The left thigh of a walking toy robot is split lengthwise. Design its inner half, toward the body.

From the hip pin's axis: x backward, y up, z outward from the seam.

- Hip pin 5.0, fixed in the pelvis, whose face is at z -12.4. That face is an 8.2 boss; above y 5.4 the pelvis slopes outward over the thigh, from z -12.8 there to -3.6 at y 18.4. The pin's 7.5 collar starts at z -1.2. The thigh swings 12 degrees each way and must stop there.
- A fixed 4.0 pin at (15, 0) passes through to a link inside the leg. The link hangs down from it, 5.4 wide and 6.0 deep, centred at z -3.4.
- A 4.6 ball at (0, 9.5), z -2.7, enters from the body's side and pushes fore and aft with up to 29 N. It slides a little up and inward.
- The shin closes round the thigh below y -10.4 at the seam, sloping to y -13.5 at its full depth: 30.6 wide, centred at x 7.5, and 14.5 deep from the seam. Its pegs, 3.56 at the tip and thicker behind, come in at (-2.1, -16.8) and (13.5, -16.8).
- The outer half has a 4.6 post at (4.5, -16.6), reaching z -1, for a 2.3 × 7 screw. From y -19 to 12, but for a gap near y -1, only the outermost 0.76 of its 1.6 rim reaches the seam; the rest is cut 0.8 deep to take a tongue.
- Two 0.8 wires, with plugs already on, enter near (14, 11).

100,000 a year.

This half is bearing, stop and cover at once, so it is an injection-moulded ABS shell with 1.6 walls.

The hip boss runs from just inside the pin's collar to 0.15 short of the pelvis, nearly 11 mm long. Its bore is 5.1 and straight only in the last 2.5 mm next to the pelvis; the rest widens for the mould. The leg is therefore carried far from the seam, which steadies it.

An arc-shaped slot, 4.5 wide and 15 from the hip, lets the fixed pin through. Its ends meet the pin at 12 degrees, so no other stop is needed.

The ball's socket is 4.72 fore and aft at its narrow end, which leaves the ball about 0.08 on each side, because lost motion there would show in the step. It is 5.4 high, as the ball also moves up. Walls of 1.2 stand round it.

The wires lie in a notch that is open at the seam, so the plugs needn't pass a hole. Two 3.56 holes grip the shin's tapered pegs, and a sunk well takes the screw.

CAD program (CadQuery, mm):

```python
"""Thigh inner left. The axes point as in the brief, but the hip pin's axis stands at x -7.5, y 87; z = 0 is the seam."""

import math
import cadquery as cq

LIMB_WALL = 1.6
DRAFT = 1.0
PIN_DRAFT = 0.7
BORE_DRAFT = 0.55
RIB, PLAY = 1.3, 0.15
LINE_W, LINE_DEEP = 0.6, 0.35  # moulded panel lines
LIP_H, LIP_PLAY = 0.7, 0.08  # the stepped lip in the seams
FAR = 45  # beyond every shell
CLEARANCE, POST_D, WELL_D, TUBE_D, WELL_FLOOR, SOCKET = 2.6, 4.6, 4.9, 7.3, 1.6, 1.0
LEAD_IN = 0.3
HIP_RANGE = 12
TORSO_SCREW_LOW = (0, 96.5)
LEG_X = 32.2
GEARBOX_X = 28.8
HIP_Z = 87
PIVOT_Y = -7.5
LINK_Y = 7.5
PIVOT_PLAY = 0.1
PIVOT_TIGHT = 0.04
HIP_PIN_D = 5
HIP_BOSS = 8.2
HIP_PIN_X = 31
STOP_SLOT = 4.5
LINK_SHANK = (5.4, 6)
LINK_GUIDE = 76
THIGH = [(63, 15, 14.3, 12.3, 2.3), (76, 15, 14.3, 12.3, 2.3), (80, 14.9, 13.6, 12.3, 2.3), (84, 14.7, 12.1, 12.2, 2.3), (90, 14.3, 11.6, 11.8, 2.3), (95, 13.1, 8.3, 10.4, 2.2),
         (100, 9.8, 4.7, 7.2, 2.1), (103, 5.8, 2.7, 4, 2), (104.6, 2, 1.2, 1.4, 2)]
THIGH_END, THIGH_LINE, THIGH_SCREW = 66.4, 86, (-3, 70.4)
THIGH_PEGS, THIGH_PEG_D, THIGH_WIRE, THIGH_NOTCH = [(-9.6, 70.2), (6, 70.2)], 3.6, (6.5, 98.2), 2.2
CARRIER_SIDE = 19.8
ROCKER_BALL = 4.6
SOCKET_END = -0.9
ROCKER_Z = TORSO_SCREW_LOW[1]
HIP = (PIVOT_Y, HIP_Z)
ROCKER_SOCKET = (PIVOT_Y, ROCKER_Z + 0.1, ROCKER_BALL + 0.12, ROCKER_BALL + 0.8, 2)  # x, y, width, height, corner radius


def slope(degrees):
    return math.tan(math.radians(degrees))


def prism(x, y, wide, high, corner, z0, z1, inset=0, draft=DRAFT):
    """An oblong at z0, narrowing toward z1 by its draft (widening, if that is negative)."""
    def outline(z, inset):
        sketch = cq.Sketch().rect(wide - 2 * inset, high - 2 * inset)
        if corner:
            sketch = sketch.vertices().fillet(corner - inset).reset()
        return sketch.moved(cq.Location((x, y, z)))

    return cq.Workplane("XY").placeSketch(outline(z0, inset), outline(z1, inset + abs(z1 - z0) * slope(draft))).loft(ruled=True)


def pin(at, d, z0, z1, draft=0):
    """A round pin, d across at z0, narrowing toward z1 by its draft."""
    length, foot, way = abs(z1 - z0), cq.Vector(*at, z0), cq.Vector(0, 0, math.copysign(1, z1 - z0))
    if draft:
        solid = cq.Solid.makeCone(d / 2, d / 2 - length * slope(draft), length, foot, way)
    else:
        solid = cq.Solid.makeCylinder(d / 2, length, foot, way)
    return cq.Workplane(obj=solid)


def bore(at, d, z0, z1, lead_in=LEAD_IN, draft=0):
    """A hole for a pin, d across at z1, with a lead-in at z0."""
    way, mouth = math.copysign(1, z1 - z0), d / 2 + (abs(z1 - z0) - lead_in) * slope(draft)
    top = z0 - way * 0.02
    return (
        cq.Workplane("XZ")
        .polyline([(0, top), (mouth + lead_in + 0.02, top), (mouth, z0 + way * lead_in), (d / 2, z1), (0, z1)])
        .close()
        .revolve(360, (0, 0, 0), (0, 1, 0))
        .translate((*at, 0))
    )


def section(y, x0, x1, high, full, lean=0):
    """Half of a full ellipse (full: 2 an ellipse, 4 nearly square), with draft, that stands on the seam and reaches just past it."""
    x, half, foot = (x0 + x1) / 2, (x1 - x0) / 2, 0.3
    tall, spots = high + foot, []
    drawn_in = min(slope(DRAFT) * tall, 0.3 * half)
    for k in range(11):
        c, s = math.cos(k * math.pi / 10), math.sin(k * math.pi / 10)
        r = (abs(c) ** full + abs(s) ** full) ** (-1 / full)
        spots.append(cq.Vector(x + (half - drawn_in * r * s) * r * c, y + lean * (tall * r * s - foot), foot - tall * r * s))
    ways = [cq.Vector(-drawn_in, way * lean * tall, -way * tall) * (math.pi / 10) for way in (1, -1)]
    return cq.Wire.assembleEdges([
        cq.Edge.makeSpline(spots, tangents=ways, parameters=list(range(11)), scale=False),
        cq.Edge.makeLine(spots[-1], spots[0]),
    ])


def strides(rows):
    return [math.hypot(b[0] - a[0], max(abs(v - u) for u, v in zip(a[1:4], b[1:4]))) for a, b in zip(rows, rows[1:])]


def between(keys, rows, key):
    k = min(max(sum(each <= key for each in keys), 1), len(keys) - 1)
    t = min(max((key - keys[k - 1]) / (keys[k] - keys[k - 1]), 0), 1)
    return [a + (b - a) * t for a, b in zip(rows[k - 1], rows[k])]


def faired(rows):
    """Many rows on curves that pass through the given ones and never overshoot them."""
    steps = strides(rows)
    rates = [[(v - u) / h for u, v in zip(a, b)] for a, b, h in zip(rows, rows[1:], steps)]
    slopes = [rates[0], *([2 * p * q / (p + q) if p * q > 0 else 0 for p, q in zip(a, b)] for a, b in zip(rates, rates[1:])), rates[-1]]
    return [[(1 + 2 * t) * (1 - t) ** 2 * a + t * (1 - t) ** 2 * h * p + t * t * (3 - 2 * t) * b + t * t * (t - 1) * h * q for a, b, p, q in zip(rows[k], rows[k + 1], slopes[k], slopes[k + 1])]
            for k, h in enumerate(steps) for t in (i / 24 for i in range(24))] + [list(rows[-1])]


def hull(rows, inset=0, count=18):
    """A sculpted half body along y through rows (y, x0, x1, height, fullness), drawn in by inset all round."""
    fine = faired(rows)
    if inset:
        ys, drawn = [r[0] for r in fine], []
        ball = [(inset * math.sin(k * math.pi / 30), inset * math.cos(k * math.pi / 30)) for k in range(-15, 16)]
        for y in (y + inset * (1 - 2 * (y - ys[0]) / (ys[-1] - ys[0])) for y in ys):
            near = [(between(ys, fine, y + along), across) for along, across in ball]
            drawn.append([y, max(r[1] + d for r, d in near), min(r[2] - d for r, d in near), min(r[3] - d for r, d in near), near[15][0][4]])
        fine = [r for r in drawn if r[2] - r[1] > 2.5 and r[3] > 0.8]
    run = [0]
    for step in strides(fine):
        run.append(run[-1] + step)
    cuts = [section(*between(run, fine, run[-1] * k / count), slope(DRAFT) * (1 - 2 * k / count)) for k in range(count + 1)]
    below = cq.Workplane("XY").box(500, 500, 120).translate((0, 0, -60))
    return cq.Workplane(obj=cq.Solid.makeLoft(cuts)).intersect(below)


def seam_edges(rows, *spans):
    """Stretches of the two edges that a sculpted half body has on its seam, each with the body on its left."""
    fine, paths = faired(rows), []
    for y0, y1 in spans:
        cuts = [between([r[0] for r in fine], fine, y0 + (y1 - y0) * k / 5) for k in range(6)]
        paths += [[(r[2], r[0]) for r in cuts], [(r[1], r[0]) for r in cuts[::-1]]]
    return paths


def lip(path, wall):
    """The tongue of a stepped lip along a path that has the shell on its left."""
    def band(z, near, far, short):
        edge, count = cq.Edge.makeSpline([cq.Vector(x, y, z) for x, y in path]), len(path) - 1
        length = edge.Length()
        places = [(short + (length - 2 * short) * k / count) / length for k in range(count + 1)]
        a, b = ([edge.positionAt(t) + cq.Vector(0, 0, 1).cross(edge.tangentAt(t)) * inset for t in places] for inset in (near, far))
        runs = [cq.Edge.makeSpline(run, parameters=list(range(count + 1))) for run in (a, b[::-1])]
        return cq.Wire.assembleEdges([runs[0], cq.Edge.makeLine(a[-1], b[-1]), runs[1], cq.Edge.makeLine(b[0], a[0])])

    near, far, short = (wall + LIP_PLAY) / 2, wall - 0.04, 0.3
    lean = LIP_H * slope(2 * DRAFT)
    return cq.Workplane(obj=cq.Solid.makeLoft([band(0, near, far, short), band(LIP_H, near + lean, far - lean, short + lean)], True))


def tube(at, joint):
    """The wall round a screw's well, whose floor meets the post at the level joint."""
    return pin(at, TUBE_D, joint + SOCKET, -FAR, -PIN_DRAFT)


def well(at, joint):
    """The well for a screw's head, the hole for its shank, and the socket that takes the post."""
    return [
        pin(at, WELL_D, joint - WELL_FLOOR, -FAR, -PIN_DRAFT),
        pin(at, CLEARANCE, joint + 0.5, joint - 2),
        pin(at, POST_D + 0.2, joint, joint + SOCKET + 0.01, -2),
    ]


def rib(x0, x1, y0, y1, tip):
    return prism((x0 + x1) / 2, (y0 + y1) / 2, x1 - x0, y1 - y0, 0, tip, -FAR, draft=-PIN_DRAFT)


def limb(inset=0):
    return hull([(y, -deep, deep, inner, full) for y, deep, inner, outer, full in THIGH], inset)


def stop_slot():
    """The link's upper pin swings in this slot, whose ends stop the leg."""
    radius, half, end = LINK_Y - PIVOT_Y, STOP_SLOT / 2, math.radians(HIP_RANGE - 0.85)

    def spot(r, angle, along=0):
        return r * math.cos(angle) - along * math.sin(angle), r * math.sin(angle) + along * math.cos(angle)

    return (
        cq.Workplane("XY", origin=(*HIP, 1))
        .moveTo(*spot(radius + half, -end))
        .threePointArc(spot(radius + half, 0), spot(radius + half, end))
        .threePointArc(spot(radius, end, half), spot(radius - half, end))
        .threePointArc(spot(radius - half, 0), spot(radius - half, -end))
        .threePointArc(spot(radius, -end, -half), spot(radius + half, -end))
        .close()
        .extrude(-FAR)
    )


def wire_notch():
    """Open to the seam, so that the motor's wires are laid in with their plug on."""
    x, y = THIGH_WIRE
    half = THIGH_NOTCH / 2
    y0, y1 = y - half, 110
    return prism(x, (y0 + y1) / 2, THIGH_NOTCH, y1 - y0, half - 0.1, 1, -FAR, draft=-BORE_DRAFT)


def make_thigh_inner_left():
    """The half has a bearing on the hip pin and a rib that guides the link."""
    hub = HIP_PIN_X - LEG_X - PLAY
    thrust = CARRIER_SIDE + PLAY - LEG_X
    guide = GEARBOX_X - LEG_X - (LINK_SHANK[1] / 2 + 0.25)
    waist = thrust + 2.5  # the bores are closest here, so that the bearings stand far apart
    bearing = [bore(HIP, HIP_PIN_D + PIVOT_PLAY, hub, waist, draft=BORE_DRAFT), pin(HIP, HIP_PIN_D + PIVOT_PLAY, waist, -(FAR + 1))]

    # posts, tubes and ribs stand in the shell's room and end in its wall
    inside = [
        pin(HIP, HIP_BOSS, hub, -FAR, -PIN_DRAFT),
        rib(LINK_Y - 2.7, 16, LINK_GUIDE - RIB / 2, LINK_GUIDE + RIB / 2, guide),
        rib(-16, PIVOT_Y - HIP_BOSS / 2 + 0.5, HIP_Z - RIB / 2, HIP_Z + RIB / 2, hub - 1.5),
        tube(THIGH_SCREW, -SOCKET),
        prism(*ROCKER_SOCKET, SOCKET_END, -FAR, -1.2, -PIN_DRAFT),
    ]
    room = limb(LIMB_WALL)
    for feature in inside:
        room = room.cut(feature)
    half = limb().cut(room)

    seam_rows = [(y, -deep, deep, outer, full) for y, deep, inner, outer, full in THIGH]
    for path in seam_edges(seam_rows, (THIGH_END + 1.6, THIGH_LINE - 1.2), (THIGH_LINE + 1.2, 99)):
        half = half.union(lip(path, LIMB_WALL))

    half = half.cut(prism(0, THIGH_END - 10, 60, 20, 0, 1, -FAR, draft=-PIN_DRAFT))
    line = cq.Workplane("XY").box(2 * FAR, LINE_W, FAR + 1).translate((0, THIGH_LINE, (1 - FAR) / 2))
    half = half.cut(line.cut(limb(LINE_DEEP)))
    for at in THIGH_PEGS:
        half = half.cut(pin(at, THIGH_PEG_D - PIVOT_TIGHT, -5.5, -FAR))

    half = half.union(pin(HIP, HIP_BOSS, thrust, -4, -PIN_DRAFT).cut(limb(LIMB_WALL / 2)))
    socket = prism(*ROCKER_SOCKET, SOCKET_END + 0.1, -FAR, 0, -BORE_DRAFT)
    for hole in [*bearing, stop_slot(), socket, wire_notch(), *well(THIGH_SCREW, -SOCKET)]:
        half = half.cut(hole)
    return half


result = make_thigh_inner_left()
```
